- Back half of a toy robot's round head; 200,000 a year, indoor use. Datum: head centre; x sideways, y back, z up, in mm.
- Face half: meets it at y 0 on an ellipse 72.6 wide and 65 high, cut off at about x ±33.9 for the ears. Its outline stands 0.8 proud of the ellipse on top, within x ±22.5, and is sunk 0.4 underneath, within x ±19. It has 4.5 spigots, 1 long, with screw holes at (±19, 18.6) and (±21, -15).
- Torso: a 1.6 rim from z -32.8 to -31.2 holds the head. Its opening reaches y 14.3 and narrows from 27.3 wide at the seam to 25.8.
- Ear caps: 18.8 necks on the x axis, with 2.05 grooves inward from x ±33.9.
- Crown piece: fills an opening about 27 wide and 22 back from the seam, and guides the propeller. On each side a lug 1.8 thick, centred on the seam, lies between the head's wall and the upper screw tube, from z 22.45 up.
- Gearbox: carries the propeller's spindle. It has 4.7 sockets at (±19, 4.5), floor at y 8.6, 1 deep, for 2.3 x 8 screws from the front. Its case runs down through the neck, 20.8 wide and 12 back from the seam there.
- Speaker: 27 across, 5 deep, facing back.
- Load: part of a 90 N pull on the propeller.

A hollow half with this many seats suits an ABS moulding that opens straight along y. The wall is 1.8 mm, but 2.6 mm under the raised top, 1.5 mm in the neck and 1.4 mm in the sunk chin.

The neck is a block 25.8 mm wide at the seam with a groove 1.9 mm high, so the torso's rim traps the head and no screw is needed there.

The gearbox and the crown piece both guide the propeller's spindle, so the gearbox must not shift in the head. Two 4.6 mm bosses enter its sockets, and a 0.9 mm web ties each boss to the screw tube above it.

The four face screws sit in 5 mm wells from behind, inside 7.4 mm tubes, so none shows from the front. A ring on the back wall centres the speaker behind 19 holes of 1.8 mm, which open 48 mm² for the sound.

CAD program (CadQuery, mm):

```python
"""Head rear."""

import math
import cadquery as cq

LEFT, RIGHT = 1, -1
HEAD_Z = 145
WALL = 1.8
LIMB_WALL = 1.5
DRAFT, BOSS_DRAFT = 1, 0.6
SHUT_OFF = 3  # the lean of edges along which the halves of a mould shut on each other
CORNER_R = 0.75
PILOT_D = 1.8
PILOT_DEPTH = 17
CLEAR_D = 2.6
WELL_D = 5
BOSS_D, TUBE_D, SPIGOT, SEAT_Y = 4.6, 7.4, 1, 2.6
GLUE_GAP = 0.05
HEAD_HALF, HEAD_R = 36.3, 32.5
EAR_X = 33.9
EAR_HOLE_D = 19
BROW, BROW_R, BROW_H = (-22.5, 22.5, 16.2, 40), 9, 0.8
CHIN, CHIN_R, CHIN_DEPTH = (-19, 19, -40, -22.4), 2, 0.4
CROWN_PLAN = [(0, -22.4), (11, -19.4), (13.6, 0), (11, 19.4), (0, 22.4)]
HEAD_SCREWS = [(19, 18.6), (21, -15)]
HEAD_MOUNT, MOUNT_Y = (19, 4.5), 7  # where the gearbox is screwed to the head
NECK_HALF = 12.9
NECK = dict(depth=15.9, bottom=110, groove=(112.1, 114), root=14.2)
SPEAKER_D = 27
SPEAKER_Y = 25.5
GRILLE_D = 1.8
GRILLE_PITCH = 4.4
EAR_T = 1.6


def pair(*points):
    return [(hand * x, z) for x, z in points for hand in (LEFT, RIGHT)]


def prism(x0, x1, z0, z1, y0, y1, draft=DRAFT, r=0):
    """The rectangle from y0 to y1, narrowing by the draft (widening, if that is negative)."""

    def section(y, inset):
        plane = cq.Workplane("XZ", origin=((x0 + x1) / 2, y, (z0 + z1) / 2))
        if r:
            return plane.rect(x1 - x0 - 2 * r, z1 - z0 - 2 * r).offset2D(r - inset).val()
        return plane.rect(x1 - x0 - 2 * inset, z1 - z0 - 2 * inset).val()

    inset = abs(y1 - y0) * math.tan(math.radians(draft))
    return cq.Workplane(obj=cq.Solid.makeLoft([section(y0, 0), section(y1, inset)], True))


def pegs(points, d, y0, y1, draft=BOSS_DRAFT):
    """Rounds of diameter d at y0 that narrow toward y1; the points are (x, z)."""
    end_r = d / 2 - abs(y1 - y0) * math.tan(math.radians(draft))
    peg = (
        cq.Workplane("XY")
        .polyline([(0, y0), (d / 2, y0), (end_r, y1), (0, y1)])
        .close()
        .revolve(360, (0, 0), (0, 1))
        .solids()
        .val()
    )
    return cq.Workplane(obj=cq.Compound.makeCompound([peg.translate(cq.Vector(x, 0, z)) for x, z in points]))


def head_body(grow, half=False):
    """The head's ellipsoid, grown by so much, with a flat seat for each ear; whole, or only the rear half."""
    a, r = HEAD_HALF + grow, HEAD_R + grow
    x = EAR_X - 0.2 + grow if grow < 0 else HEAD_HALF * 0.905
    start = math.degrees(math.acos(x / a))
    rim = r * math.sin(math.radians(start))
    ear = [(x + 0.025 * rim, 0)] if grow else [(EAR_X - 0.25, rim - 0.2), (EAR_X + 0.1, 0)]
    profile = (
        cq.Workplane("XZ" if half else "XY")
        .moveTo(-x, -rim)
        .ellipseArc(a, r, 180 + start, 360 - start)
    )
    for u, v in ear + [(-u, v) for u, v in ear[::-1]]:
        profile = profile.lineTo(u, -v)
    return profile.close().revolve(180 if half else 360, (0, 0), (1, 0))


foot = NECK["bottom"] - HEAD_Z
groove_bottom, groove_top = (z - HEAD_Z for z in NECK["groove"])

# the neck, its groove and what lies below its open foot, which rises from the seam as a shut-off
tube = (
    prism(-NECK_HALF, NECK_HALF, foot - 1, -18, 0, NECK["depth"])
    .faces(">Y")
    .edges("|Z")
    .fillet(2.5)
)
groove = (
    cq.Workplane("XY")
    .box(30, NECK["depth"] + 0.1 - NECK["root"], groove_top - groove_bottom, centered=(True, False, False))
    .translate((0, NECK["root"], groove_bottom))
)
under_neck = prism(-20, 20, foot - 10, foot, 0, 25, -SHUT_OFF)

# the passage for gearbox and wires; it widens again above the groove
passage_half = NECK_HALF - LIMB_WALL
passage = (
    prism(-passage_half, passage_half, -46 + LIMB_WALL, -14 - LIMB_WALL, -0.5, NECK["root"] - LIMB_WALL)
    .faces(">Y")
    .edges()
    .fillet(CORNER_R)
)
widening = (
    prism(-10.4, 10.4, groove_top + 1.6, -16, 10, NECK["depth"] - LIMB_WALL, r=1)
    .faces(">Y")
    .edges()
    .fillet(CORNER_R)
)

seat = (
    pegs([(0, 0)], SPEAKER_D + 3, SPEAKER_Y - 3, 32, -DRAFT)
    .cut(pegs([(0, 0)], SPEAKER_D + 2 * GLUE_GAP, 20, SPEAKER_Y, 0))
    .cut(pegs([(0, 0)], SPEAKER_D - 2.6, 20, 33, DRAFT))
)

# two bosses, each tied to a screw tube, carry the gearbox, so that the crown patch stays in line with the propeller's spindle
mounts = pegs(pair(HEAD_MOUNT), BOSS_D, MOUNT_Y + EAR_T, 30, -BOSS_DRAFT)
mount_x, mount_z = HEAD_MOUNT
rib = prism(mount_x - 0.45, mount_x + 0.45, mount_z, HEAD_SCREWS[0][1], MOUNT_Y + 4, 30, -BOSS_DRAFT)

screws = pair(*HEAD_SCREWS)
room = (
    head_body(-WALL)
    .union(passage)
    .union(widening)
    .cut(pegs(screws, TUBE_D, -SPIGOT, 30, -BOSS_DRAFT))
    .cut(seat)
    .cut(mounts)
    .cut(rib)
    .cut(rib.mirror("YZ"))
)

crown = (
    cq.Workplane("XY", origin=(0, 0, 15))
    .polyline(CROWN_PLAN + [(-x, y) for x, y in CROWN_PLAN[-2:0:-1]])
    .close()
    .offset2D(0.05, "intersection")
    .extrude(21)
)
crown = crown.edges("|Z").filter(lambda e: abs(abs(e.Center().y) - 19.4) < 1).fillet(3.05)
crown = crown.edges("|Z").edges(">X or <X").fillet(30.05)
crown = crown.edges("|Z").edges(">Y or <Y").fillet(22.05)
ear_hole = cq.Workplane("YZ", origin=(30, 0, 0)).circle(EAR_HOLE_D / 2).extrude(6)

shell = (
    head_body(0, half=True)
    .union(head_body(BROW_H).intersect(prism(*BROW, 0, 36, r=BROW_R)))
    .cut(prism(*CHIN, -1, 36, -DRAFT, CHIN_R).cut(head_body(-CHIN_DEPTH)))
    .union(tube)
    .cut(groove)
    .cut(under_neck)
    .cut(room)
    .cut(crown)
    .cut(ear_hole)
    .cut(ear_hole.mirror("YZ"))
)

# the cored holes in which the gearbox's screws form their thread
shell = shell.cut(pegs(pair(HEAD_MOUNT), PILOT_D + 0.1, MOUNT_Y + 1, MOUNT_Y + PILOT_DEPTH))

# the socket for the front shell's spigot, the clearance hole and the well for the head
shell = (
    shell.cut(pegs(screws, BOSS_D + 0.1, -1, SPIGOT, 0))
    .cut(pegs(screws, CLEAR_D, -1, SEAT_Y + 1, 0))
    .cut(pegs(screws, WELL_D, SEAT_Y, 36, -BOSS_DRAFT))
)

rings = [(0, 1), (GRILLE_PITCH, 6), (2 * GRILLE_PITCH, 12)]
grille = [
    (r * math.sin(2 * math.pi * k / n), r * math.cos(2 * math.pi * k / n))
    for r, n in rings
    for k in range(n)
]
result = shell.cut(pegs(grille, GRILLE_D, 27, 34, 0))
```
